- Hinge pin for a drone arm that folds by hand; the arm swings 90° on it.
- Measured from the outer face of one fork cheek: the cheeks span 0 to 33 mm, with a 22 mm slot between them, and have 6 mm holes.
- The arm's eye fills the slot with two bronze bushes, 6 mm bore, 10 mm long each.
- It must stay in place in flight, yet come out in the workshop so that an arm can be changed.
- Both cheeks are flat around the hole, at least 14 mm wide.
- Load: 1.0 kN across the pin at peak thrust; about 7.3 kN for a moment if the arm is dropped onto its stop.
- Rain and salt air, no regular greasing.
- Needed: 360 a year.

The eye nearly fills the slot, so the pin works in double shear, but it bends as well. At 5.96 mm diameter each section carries 500 N over 27.9 mm², or 18 MPa. With the load spread evenly along eye and cheeks, the bending moment is 1,000 N × (22 + 2 × 5.5) mm / 8 = 4.1 N m, or 198 MPa. A dropped arm raises the shear to about 130 MPa, near what a soft stainless steel bears in shear, and the moment to 30 N m. Salt air calls for stainless steel. 303 turns easily, but it resists salt less well than other grades.

In soft 303, which yields at about 240 MPa, a pin of this size would fail the drop: its section modulus is 20.8 mm³, so it would stay bent from about 5 N m, and a bent pin no longer slides out. Even 17-4 PH at its hardest, with 1,170 MPa, would stay bent from about 24 N m. So I take Custom 465, a stainless steel that stands salt air, aged to H950 after turning. It costs more than 303 and is harder to turn, but it yields at 1,500 MPa or more, so the pin stays straight up to about 31 N m, just above the drop's 30 N m. The pin is still checked after a drop.

The shank is 0.04 mm under the hole and slides in by hand. A 9 mm head, 2 mm thick, stops it on one cheek. On the other side a groove 5 mm in diameter and 0.8 mm wide takes a standard E-clip. It starts 33.1 mm from the head, 0.1 mm beyond the cheek, so the clip goes on without force and leaves little end play. The shank is 36 mm long, and its tip has a 0.5 mm chamfer to find the bushes. Everything is turned from bar in one chucking and parted off at the head.

The part in build123d (millimetres):

```python
"""Fold pin, of Custom 465 stainless steel, aged to H950 after turning."""

from build123d import *

LEAD_IN = 0.5
PIN_D = 6
CHEEK_Y = 16.5
UP = (Align.CENTER, Align.CENTER, Align.MIN)
DOWN = (Align.CENTER, Align.CENTER, Align.MAX)
CUT = Mode.SUBTRACT


def ring(bore, outside, length):
    with BuildPart() as part:
        with BuildSketch():
            Circle(outside / 2)
            Circle(bore / 2, mode=CUT)
        extrude(amount=length)
    return part.part


PIN_HEAD, PIN_SHANK, PIN_GROOVE = (9, 2), (PIN_D - 0.04, 2 * CHEEK_Y + 3), (5, 0.8, 2 * CHEEK_Y + 0.1)  # groove for DIN 6799 size 5

with BuildPart() as part:
    Cylinder(PIN_SHANK[0] / 2, PIN_SHANK[1], align=UP)
    chamfer(part.edges().sort_by(Axis.Z)[-1], LEAD_IN)
    Cylinder(PIN_HEAD[0] / 2, PIN_HEAD[1], align=DOWN)
    groove = ring(PIN_GROOVE[0], PIN_HEAD[0], PIN_GROOVE[1])
    with Locations((0, 0, PIN_GROOVE[2])):
        add(groove, mode=CUT)

result = part.part
```
